Two 25 × 37 × 7 mm ball bearings carry a vertical spindle, with 10.5 mm between their facing sides. A spacer of 33.5 mm bore, 36.9 outside in a seat of 36.99, already separates the outer rings. Design the one between the inner rings, whose faces are usable up to 28.6 mm diameter.

When the spindle's nut is tightened, the inner rings must come 0.01 mm closer together than where the bearings' play just ends. The spindle, 24.98 mm across with a 0.4 chamfer at its lower end, is lowered in last, with a whole turret hanging on it. Nobody can see or reach the part by then, so it must already lie where the spindle can pass. In use it turns with the spindle inside the outer spacer. 30 a year, dry indoor air.

The length decides the preload, so the ring is turned from 303 stainless, 0.1 mm longer than the 10.5 modelled, and then ground to suit its two bearings. Only 0.01 mm shorter than the outer spacer, it would leave them loose: with 0.003 mm of radial clearance, the inner rings come about 0.04 mm closer before the balls bear. So each bearing is first pressed into a test ring bored to the seat's size, its inner ring is pushed lightly toward the spacer's side, and how far it then stands out past the outer ring is measured. The ring's length is the outer spacer's, less both measures, less 0.01.

It is 28 mm outside, within the inner rings' faces, with a bore of 25.4. Loose between the bearings, such a ring could slip to one side and block the spindle. A rib in the middle, 33.2 mm across and 1.2 wide, prevents that: inside the 33.5 mm spacer it can shift by only 0.15 mm, and that spacer by 0.045 in its seat, 0.195 in all. The bore leaves 0.21 mm round the spindle, whose chamfer leads it in, so the spindle always enters. The rib's edges are chamfered 0.3 to slip in easily.

Once clamped, the ring is held by its end faces alone. Clamped off centre, the rib could just touch the outer spacer, so the spindle is turned while its nut is tightened.

The model, in CadQuery:

```python
"""Preload spacer."""

import cadquery as cq

SPINDLE_BEARINGS = (13, 30.5)
PRELOAD_SPACER = (25.4, 28)
PRELOAD_RIB = (33.2, 1.2)


def sleeve(bore, outside, length, edge=0.2):
    return (
        cq.Workplane("XY")
        .circle(outside / 2)
        .extrude(length)
        .edges()
        .edges("%CIRCLE")
        .chamfer(edge)
        .cut(cq.Workplane("XY").circle(bore / 2).extrude(length))
    )


def preload_spacer():
    """It lies between the inner rings of the spindle's bearings. Its rib centres it in the outer spacer until the spindle comes."""
    (bore, outside), (rib, width) = PRELOAD_SPACER, PRELOAD_RIB
    length = SPINDLE_BEARINGS[1] - SPINDLE_BEARINGS[0] - 7
    low = (length - width) / 2
    ring = sleeve((bore + outside) / 2, rib, width, 0.3).translate((0, 0, low))
    return sleeve(bore, outside, length).union(ring)


result = preload_spacer()
```
